- Cools three chips on a server card through soft pads, and floats on six sprung screws.
- Datum: x from the board's bracket end, y from the tips of its edge fingers; z = 0 on the sink's underside, at rest.
- Pads, 20 x 20: (32, 42) 5.5 W; (91, 42) and (70, 77) 8.5 W each. Allow 27 W in all.
- Screws at (17.2, 58.7), (53.5, 58.7), (46.2, 29.7), (80, 96.4), (88.4, 18.1), (114.8, 55.8). At each: a 4.35 diameter standoff up to z = 0.7, which guides the sink but never carries it; a 2.7 shank, stepping to 3.4 at z = 2.4 to stop the sink's lift; a 4.9 spring pressing 16 N at z = 2.0; a 6.0 head flange.
- Room: x 3 to 124, y 13 to 101.5, z up to 10.2.
- A 10 mm driver must pass from above at (7.5, 9.35) and (7.5, 94.75).
- Air along x, 1.5 m/s, 35 °C; chips below 105 °C.
- Sink under 150 g; 50,000 a year.

Straight fins along x suit the air and an extrusion, so the sink is sawn from a 6063 profile, milled and anodised black. Aluminium gives about 122 g; copper would give about 400 g.

The body is 110 x 85.3 x 10.1 mm. Its 30 fins stand 8 mm high at 2.9 mm pitch and taper from 1.2 to 0.9 mm. The gaps are at least 1.7 mm wide, so the die's tongues stay under five times as long as they are wide. The base is skimmed, so that one flat face meets all three pads.

Each screw gets three cuts:

- A pocket, 8.4 x 10 mm, down to z = 2.0. It is centred on a fin and removes three, so its walls along x fall in gaps and leave no slivers. Its 2.2 mm corners suit a 4 mm end mill.
- A 3.0 mm hole, which passes the 2.7 mm shank and catches the 3.4 mm step.
- A 4.8 mm counterbore, 1.2 mm deep, which leaves 0.5 mm over the standoff.

One corner is cut away for the driver at y = 94.75.

CAD program (CadQuery, mm):

```python
"""Heat sink."""

import cadquery as cq

BOARD_H = 111.15
CHIP_H = 3
PAD_T = 1
PAD_SQUEEZE = 0.2
SINK_X0, SINK_X1, SINK_H, BASE_T = 8, 118, 10.1, 2.1
SINK_LIFT = CHIP_H + PAD_T - PAD_SQUEEZE
FIN_COUNT, FIN_Y0, FIN_PITCH, FIN_TIP, FIN_ROOT, FIN_R = 30, 15.2, 2.9, 0.9, 1.2, 0.4
FIN_YS = [FIN_Y0 + n * FIN_PITCH for n in range(FIN_COUNT)]
SINK_Y0, SINK_Y1 = FIN_YS[0] - FIN_ROOT / 2, FIN_YS[-1] + FIN_ROOT / 2
STEP_X, STEP_Y = 23, FIN_YS[-5] + 0.8  # the corner that clears the bracket screw
POCKET_L, POCKET_W, POCKET_R = 8.4, 10, 2.2
FLOOR_T, SINK_HOLE = 2, 3
POSTS = [(x, FIN_YS[n]) for x, n in [(17.2, 15), (53.5, 15), (46.2, 5), (80, 28), (88.4, 1), (114.8, 14)]]
STANDOFF_H = 4.5
COUNTERBORE_D, SETTLE = 4.8, 0.5  # the standoffs lead the sink in before the pads touch, and the chips take the whole load
COUNTERBORE_H = STANDOFF_H + SETTLE - SINK_LIFT


def sink_section(skim=0):
    """The extruded section as (y, z): a flat base, with stock to skim off it, and tapered fins."""
    fins = [corner for y in FIN_YS[::-1] for corner in [
        (y + FIN_ROOT / 2, BASE_T), (y + FIN_TIP / 2, SINK_H), (y - FIN_TIP / 2, SINK_H), (y - FIN_ROOT / 2, BASE_T)]]
    return [(SINK_Y0, -skim), (SINK_Y1, -skim)] + fins[1:-1]


corners = sink_section()
section = cq.Sketch().polygon(corners + corners[:1]).vertices().fillet(FIN_R)
sink = cq.Workplane("YZ", origin=(SINK_X0, 0, 0)).placeSketch(section).extrude(SINK_X1 - SINK_X0)

step = (
    cq.Workplane("XY", origin=(0, STEP_Y, 0))
    .rect(STEP_X, BOARD_H - STEP_Y, centered=False)
    .extrude(SINK_H)
    .edges("|Z and >X and <Y")
    .fillet(POCKET_R)
)
holes = cq.Workplane("XY").pushPoints(POSTS).circle(SINK_HOLE / 2).extrude(SINK_H)
counterbores = cq.Workplane("XY").pushPoints(POSTS).circle(COUNTERBORE_D / 2).extrude(COUNTERBORE_H)
pockets = (
    cq.Workplane("XY", origin=(0, 0, FLOOR_T))
    .pushPoints(POSTS)
    .rect(POCKET_L, POCKET_W)
    .extrude(SINK_H)
    .edges("|Z")
    .fillet(POCKET_R)
)

result = sink.cut(step).cut(holes).cut(counterbores).cut(pockets)
```
